Each leg of a drone's landing frame ends in a foot that joins it to the hub above. The leg is a 25 mm steel tube welded centrally to the underside, upright or leaning by 19.6°; above, the foot bears on a flat aluminium face at least 52 mm wide, free for 37 mm outward and 44 mm inward from the leg's centre, with four M6 threads behind it at ±26 mm along it and ±15 mm across. In the hardest landing the leg brings 0.76 kN upward and 92 N m of bending. The frame is welded as one piece before it meets the hub, so the thread positions will not match exactly. The yearly need is 160.

Upward load passes straight through into the face behind, so bending sets the thickness. Along the plate, 92 N m over the 52 mm between screw pairs pulls one pair with 1.8 kN. The lever from the screws to the tube's wall is 13.5 mm, which makes 24 N m on a section 50 mm wide. At 4 mm thick that is 180 MPa, about half the yield of S355. Across the plate the screws are only 30 mm apart, so the same bending pulls one side with 3.1 kN, half of it on each screw. Over the same 13.5 mm that makes 21 N m toward each end. With only the pulled half of the width at work, 25 mm, it is 310 MPa: the plate holds, but at nearly nine tenths of the yield. The steel welds directly to the leg.

The outline is 72 × 50 mm with 6 mm corners. This leaves 10 mm from each hole's centre to the edges and keeps the plate within the face.

The holes are 7 mm for M6 screws, because eight feet on one weldment never land exactly on their threads. The plate is flat, so laser cutting finishes its shape.

The part in CadQuery (millimetres):

```python
"""Leg plate."""

import cadquery as cq

CLEAR = {3: 3.4, 4: 4.5, 5: 5.5, 6: 6.6, 8: 9}
ROOT_W = 48
ROOT_SCREW_X = (541, 574, 626)
ROOT_SCREW_Y = 15
LEG_R = 600
LEG_PLATE_L, LEG_PLATE_T = 72, 4


def root_screws(xs=ROOT_SCREW_X):
    return [(x, y) for x in xs for y in (-ROOT_SCREW_Y, ROOT_SCREW_Y)]


result = (
    cq.Workplane("XY")
    .rect(LEG_PLATE_L, ROOT_W + 2)
    .extrude(LEG_PLATE_T)
    .edges("|Z")
    .fillet(6)
    .cut(
        cq.Workplane("XY")
        .pushPoints([(x - LEG_R, y) for x, y in root_screws(ROOT_SCREW_X[1:])])
        .circle((CLEAR[6] + 0.4) / 2)
        .extrude(LEG_PLATE_T)
    )
)
```
